This part covers a servo motor's brake and carries its angle sensor and two cable sockets; measured from its mouth, it slides 10.2 mm over the rear shield's 81.97 mm spigot, squeezes a 1 mm gasket there to 0.8 mm, is held by four M4 × 80 screws with 1 mm copper sealing washers on an 88 mm circle at 30°, 150°, 210° and 330°, and centres a sensor 36.8 mm across whose 41 mm rim ends at 67.8 mm, clamped by three M3 on a 47 mm circle. The sockets, 28 mm square with M3 holes 22.6 mm apart, sit 48 mm above the axis, 16.5 mm either side, at 36.2 and 63.2 mm, and pass plugs 17 mm wide; a 34 mm wide plug shelf, 22.4 mm above the axis, reaches back to 69.2 mm, its plugs are joined from the rear, and their leads lie up to 39 mm above the axis. A cover closes the rear at 78.5 mm with four M3 on a 69 mm circle at 45°, splashes must stay out, the tool may have no slides, and 5,000 are made a year. The brake is 66 mm across and ends at 42.2 mm; its three lugs, at 30°, 150° and 270° and from 10.2 to 13.7 mm, reach 39.6 mm from the axis. Beside the sockets an M4 earth screw goes in at 29 mm, 31.2 mm from the axis on the rear socket's side.

Walls, socket pad and sensor well come as one A380 die casting. The die parts at the rear face and the outside narrows by 0.53° towards the mouth, so the pad draws straight out without a slide.

The 82 mm register and the 36.83 mm sensor seat are both bored from the mouth, which keeps the sensor true to the shaft. The register's shoulder sets how far the housing goes on.

The pad is milled flat at 48 mm. Each socket has a 19 mm passage for its plugs. The roof is too thin for the inner screw holes, so ribs under it reach down to 39.7 mm at their front ends and, with their draft, to 39.2 mm at the rear, 0.2 mm above the leads, and keep those holes blind and tight.

A window 39 mm wide, from 22.2 to 39 mm above the axis, lets the plug shelf through. The long screws seat at 71 mm, so their heads lie sunk below the rear face.

The part in CadQuery (millimetres):

```python
"""Rear housing. Z runs back from its mouth, Y up. The sockets' places along Z count from the motor's flange face, which lies CASE_Z before the mouth."""

import math
import cadquery as cq

FRONT_L, HOUSING_L, SHIELD_L, CASE_L = 47, 83, 17, 78.5
GASKET_GAP = 0.8
HOUSING_Z = FRONT_L
SHIELD_Z = HOUSING_Z + HOUSING_L
CASE_Z = SHIELD_Z + SHIELD_L + GASKET_GAP
CASE_SECTION = (44, 43.75, 44.6, 6.2, 28.3)
SIDE_R, BAND_CORNER_R, ROOT_R = 62, 2, 1.8
RIB_CIRCLE, RIB_ANGLES = 88, (30, 150, 210, 330)
STOCK = 0.5
CAST_R = 0.8
M3 = (3, 2.5, 0.5)
M4 = (4, 3.3, 0.7)
M4_CLEAR = 4.3
DRILL_POINT = 140
BOSS_D = 6.6
DOME_D = 82
DOME_END = 28
CASE_DRAFT, ROOM_DRAFT, CASE_WALL = 0.53, 1, 4
ROOM_D, ROOM_W, ROOM_H, ROOM_R, CHANNEL_W = 79, 51, 83, 3, 7.4
REGISTER_L = DOME_END - SHIELD_L - GASKET_GAP  # its shoulder stops on the rear shield, which sets the gasket's squeeze
REGISTER_EDGE, CASE_SCREW_SEAT, CASE_HEAD_BORE = 0.3, 71, 7.6
PAD_W, PAD_TOP, PAD_FOOT, PAD_FROM, PAD_R, PAD_CHAMFER = 70, 48, 39.5, 20, 3, 2
PAD_EARTH_AT, SOCKET_TAP = (31.2, 29), (6, 7)
ROOF_RIB_W, ROOF_RIB_FOOT = 4.4, 39.7  # ribs under the roof keep the sockets' inner screw holes blind
WELL_D, WELL_FLOOR, WELL_FLOOR_T, WELL_WALL = 58, 67.5, 6, 3.5
SLEEVE_D, SLEEVE_FROM = 42, 57
CLAMP_CIRCLE, CLAMP_ANGLES = 47, (30, 150, 270)
WINDOW_W, WINDOW_FOOT, WINDOW_TOP, WINDOW_R = 39, 22.2, 39, 3  # the plug shelf comes through it, so that all plugs lie under the rear cover
COVER_CIRCLE = 69
COVER_TAP = (6.5, 8.5)
RESOLVER_RIM_D = 41
RESOLVER_RIM_T = 2
RESOLVER_SEAT = 36.83
CLEAT_HEEL = 0.3
RIM_FLOOR = WELL_FLOOR + CLEAT_HEEL - RESOLVER_RIM_T
POWER_AT, FEEDBACK_AT = (-16.5, 184), (16.5, 211)
BASE_W = 28
BASE_HOLES = 22.6
PASSAGE_D = 19
PASSAGE_DEEP = 10


def tan(degrees):
    return math.tan(math.radians(degrees))


def polar(radius, degrees):
    return radius * math.cos(math.radians(degrees)), radius * math.sin(math.radians(degrees))


def on_circle(diameter, angles):
    return [polar(diameter / 2, angle) for angle in angles]


def square(side):
    return [(x * side / 2, y * side / 2) for x, y in ((1, 1), (-1, 1), (-1, -1), (1, -1))]


DIAGONALS = (45, 135, 225, 315)
RIB_CENTRES = on_circle(RIB_CIRCLE, RIB_ANGLES)
SOCKET_SCREWS = [(x + dx, z + dz) for x, z in (POWER_AT, FEEDBACK_AT) for dx, dz in square(BASE_HOLES)]


def turned(corners):
    """A solid turned about Z, from corners (diameter, z) or (diameter, z, fillet radius)."""
    points = [cq.Vector(corner[0] / 2, corner[1], 0) for corner in corners]
    half = cq.Sketch().face(cq.Wire.makePolygon(points, close=True))
    for diameter, z, radius in [corner for corner in corners if len(corner) == 3]:
        half = half.vertices(cq.selectors.NearestToPointSelector((diameter / 2, z, 0))).fillet(radius).reset()
    return cq.Workplane("XZ").placeSketch(half).revolve(360, (0, 0, 0), (0, 1, 0))


def drill_point(diameter):
    return diameter / 2 / tan(DRILL_POINT / 2)


def drilled_hole(diameter, depth):
    """What a drill takes away below z = 0."""
    return turned([(0, 0), (diameter, 0), (diameter, -depth), (0, -depth - drill_point(diameter))]).val()


def tapped_hole(thread, thread_depth, drill_depth):
    outside, drill = thread[:2]
    return turned([(0, 0), (outside, 0), (outside, -thread_depth), (drill, -thread_depth), (drill, -drill_depth),
                   (0, -drill_depth - drill_point(drill))]).val()


def placed(tool, workplane, points):
    """Copies of a tool at points of a workplane."""
    return workplane.pushPoints(points).eachpoint(lambda location: tool.moved(location), True)


def towards(start, end, distance):
    """The point at a distance from start on the way to end."""
    part = distance / math.dist(start, end)
    return start[0] + part * (end[0] - start[0]), start[1] + part * (end[1] - start[1])


def meeting(a, a_radius, b, b_radius):
    """Where circles about a and b meet, on the left of the way from a to b."""
    apart = math.dist(a, b)
    turn = math.acos((a_radius ** 2 + apart ** 2 - b_radius ** 2) / (2 * a_radius * apart))
    x, y = polar(a_radius, math.degrees(math.atan2(b[1] - a[1], b[0] - a[0]) + turn))
    return a[0] + x, a[1] + y


def motor_outline(section, grow=0.0, z=0.0):
    """The motor's cross-section at z: a circle with flattened sides, two ribs a side, and a band above and below."""
    side, top, round_r, rib_r, band = section
    axis, flank, rib = (0, 0), (side - SIDE_R, 0), RIB_CENTRES[0]

    # centres of the root fillets, which stay in place as the outline grows
    flank_root = meeting(rib, rib_r + ROOT_R, flank, SIDE_R + ROOT_R)
    rib_root = meeting(axis, round_r + ROOT_R, rib, rib_r + ROOT_R)
    band_root = (band + ROOT_R, math.sqrt((round_r + ROOT_R) ** 2 - (band + ROOT_R) ** 2))

    upper = [towards(root, centre, ROOT_R - grow) for root, centre in
             ((flank_root, flank), (flank_root, rib), (rib_root, rib), (rib_root, axis), (band_root, axis))]
    upper.append((band + grow, band_root[1]))
    right = [(x, -y) for x, y in reversed(upper)] + upper
    corner_x, corner_y = band - BAND_CORNER_R, top - BAND_CORNER_R

    outline = cq.Workplane("XY", origin=(0, 0, z)).moveTo(band + grow, -corner_y)
    for way in (1, -1):
        points = [(way * x, way * y) for x, y in right]
        outline = outline.lineTo(*points[0])
        for point in points[1:]:
            outline = outline.tangentArcPoint(point, relative=False)
        outline = (
            outline.lineTo(way * (band + grow), way * corner_y)
            .tangentArcPoint((way * corner_x, way * (top + grow)), relative=False)
            .lineTo(-way * corner_x, way * (top + grow))
            .tangentArcPoint((-way * (band + grow), way * corner_y), relative=False)
        )
    return outline.close().val()


def rounded_rectangle(width, height, radius):
    return cq.Sketch().rect(width, height).vertices().fillet(radius).reset()


def rear_housing_room():
    """What the core forms: the room for brake and leads, with a channel in each rib for its screw, and the window for the plugs."""
    depth, floor, bore = CASE_L - CASE_WALL, WELL_FLOOR - WELL_FLOOR_T, RESOLVER_SEAT - STOCK
    outside = WELL_D + 2 * WELL_WALL
    room = (
        cq.Workplane("XY", origin=(0, 0, -STOCK))
        .placeSketch(rounded_rectangle(ROOM_W, ROOM_H, ROOM_R).circle(ROOM_D / 2).clean())
        .extrude(depth + STOCK, taper=ROOM_DRAFT)
        .faces(">Z").edges().fillet(CAST_R)
    )
    for angle in RIB_ANGLES:
        room = room.union(
            cq.Workplane("XY", origin=(0, 0, -STOCK))
            .pushPoints([polar(RIB_CIRCLE / 2 - CHANNEL_W / 2, angle)])
            .slot2D(2 * CHANNEL_W, CHANNEL_W, angle)
            .extrude(CASE_SCREW_SEAT - CASE_WALL + STOCK, taper=ROOM_DRAFT)
        )
    room = room.cut(turned([(0, CASE_L), (ROOM_D, CASE_L), (ROOM_D, depth), (outside + 0.8, depth, CAST_R), (outside, floor, 1.5),
                            (SLEEVE_D + 0.6, floor, CAST_R), (SLEEVE_D, SLEEVE_FROM), (bore, SLEEVE_FROM), (bore - 0.9, RIM_FLOOR),
                            (0, RIM_FLOOR)]))
    room = room.cut(
        cq.Workplane("back", origin=(0, 0, depth))
        .polarArray(COVER_CIRCLE / 2 + 1, DIAGONALS[0], 360, len(DIAGONALS))
        .rect(10, BOSS_D + 0.8)
        .extrude(7, taper=3)
    )
    grow = (CASE_L - SLEEVE_FROM) * tan(ROOM_DRAFT)
    room = room.union(
        cq.Workplane("XY", origin=(0, (WINDOW_FOOT + WINDOW_TOP) / 2, SLEEVE_FROM))
        .placeSketch(rounded_rectangle(WINDOW_W + 2 * grow, WINDOW_TOP - WINDOW_FOOT + 2 * grow, WINDOW_R + grow))
        .extrude(CASE_L - SLEEVE_FROM, taper=ROOM_DRAFT)
    )
    for x, z in (POWER_AT, FEEDBACK_AT):
        length = CASE_Z + depth - (z - BASE_W / 2)
        grow = length * tan(CASE_DRAFT)
        room = room.cut(
            cq.Workplane("back", origin=(x - math.copysign(BASE_HOLES / 2, x), ROOF_RIB_FOOT - grow + ROOF_RIB_W, depth))
            .placeSketch(rounded_rectangle(ROOF_RIB_W + 2 * grow, 2 * ROOF_RIB_W, 1.5))
            .extrude(length, taper=CASE_DRAFT)
        )
    return room


def rear_housing_recesses():
    """What the rear half of the die forms: the resolver's well with the seat for its rim, and pockets for the screw heads."""
    rim_seat = RESOLVER_RIM_D + 0.4
    well = turned([(0, CASE_L), (WELL_D + 0.9, CASE_L), (WELL_D, WELL_FLOOR, 0.8), (rim_seat + 0.3, WELL_FLOOR), (rim_seat, RIM_FLOOR),
                   (0, RIM_FLOOR)])
    pocket = cq.Solid.makeCone(CASE_HEAD_BORE / 2, CASE_HEAD_BORE / 2 + 0.45, CASE_L - CASE_SCREW_SEAT)
    return well.union(placed(pocket, cq.Workplane("XY", origin=(0, 0, CASE_SCREW_SEAT)), RIB_CENTRES))


def rear_housing_casting():
    """The die parts at the rear face, so that the pad needs no slide."""
    body = cq.Solid.makeLoft([motor_outline(CASE_SECTION), motor_outline(CASE_SECTION, CASE_L * tan(CASE_DRAFT), CASE_L)], True)
    pad_l = CASE_L - PAD_FROM
    pad_grow = pad_l * tan(CASE_DRAFT)
    pad_h = PAD_TOP + 0.25 - PAD_FOOT + 1.5 * pad_grow
    pad_rear = cq.Face.makePlane(pad_h, PAD_W + pad_grow, (0, PAD_FOOT - pad_grow / 2 + pad_h / 2, CASE_L)).outerWire()
    pad_front = pad_rear.offset2D(-pad_grow, "intersection")[0].moved(cq.Location((0, 0, -pad_l)))
    pad = cq.Workplane(obj=cq.Solid.makeLoft([pad_rear, pad_front]))
    pad = pad.faces("<Z").edges("|Y").fillet(PAD_R)
    pad = pad.faces(">Y").edges().sort(lambda edge: edge.Center().z)[:-1].chamfer(PAD_CHAMFER)
    return cq.Workplane(obj=body).union(pad).cut(rear_housing_room()).cut(rear_housing_recesses())


top = cq.Plane((0, PAD_TOP, 0), (1, 0, 0), (0, 1, 0))
case = rear_housing_casting()
case = case.cut(cq.Workplane("XY").box(2 * PAD_W, PAD_TOP, 3 * CASE_L).translate((0, 1.5 * PAD_TOP, 0)))
case = case.cut(turned([(0, 0), (DOME_D + 2 * REGISTER_EDGE, 0), (DOME_D, REGISTER_EDGE), (DOME_D, REGISTER_L), (0, REGISTER_L)]))
case = case.cut(cq.Workplane("XY", origin=(0, 0, SLEEVE_FROM)).circle(RESOLVER_SEAT / 2).extrude(WELL_FLOOR - SLEEVE_FROM))
case = case.cut(
    cq.Workplane("XY", origin=(0, 0, CASE_SCREW_SEAT)).pushPoints(RIB_CENTRES).circle(M4_CLEAR / 2).extrude(-CASE_WALL)
)
case = case.cut(
    cq.Workplane("XY", origin=(0, 0, WELL_FLOOR))
    .pushPoints(on_circle(CLAMP_CIRCLE, CLAMP_ANGLES))
    .circle(M3[0] / 2)
    .extrude(-WELL_FLOOR_T)
)
case = case.cut(placed(tapped_hole(M3, *COVER_TAP), cq.Workplane("XY", origin=(0, 0, CASE_L)), on_circle(COVER_CIRCLE, DIAGONALS)))
case = case.cut(placed(drilled_hole(PASSAGE_D, PASSAGE_DEEP), cq.Workplane(top), [(x, CASE_Z - z) for x, z in (POWER_AT, FEEDBACK_AT)]))
case = case.cut(placed(tapped_hole(M3, *SOCKET_TAP), cq.Workplane(top), [(x, CASE_Z - z) for x, z in SOCKET_SCREWS]))
case = case.cut(
    cq.Workplane(top)
    .pushPoints([(PAD_EARTH_AT[0], -PAD_EARTH_AT[1])])
    .circle(M4[0] / 2)
    .extrude(-(PAD_TOP - PAD_FOOT + 1))
)

result = case
```
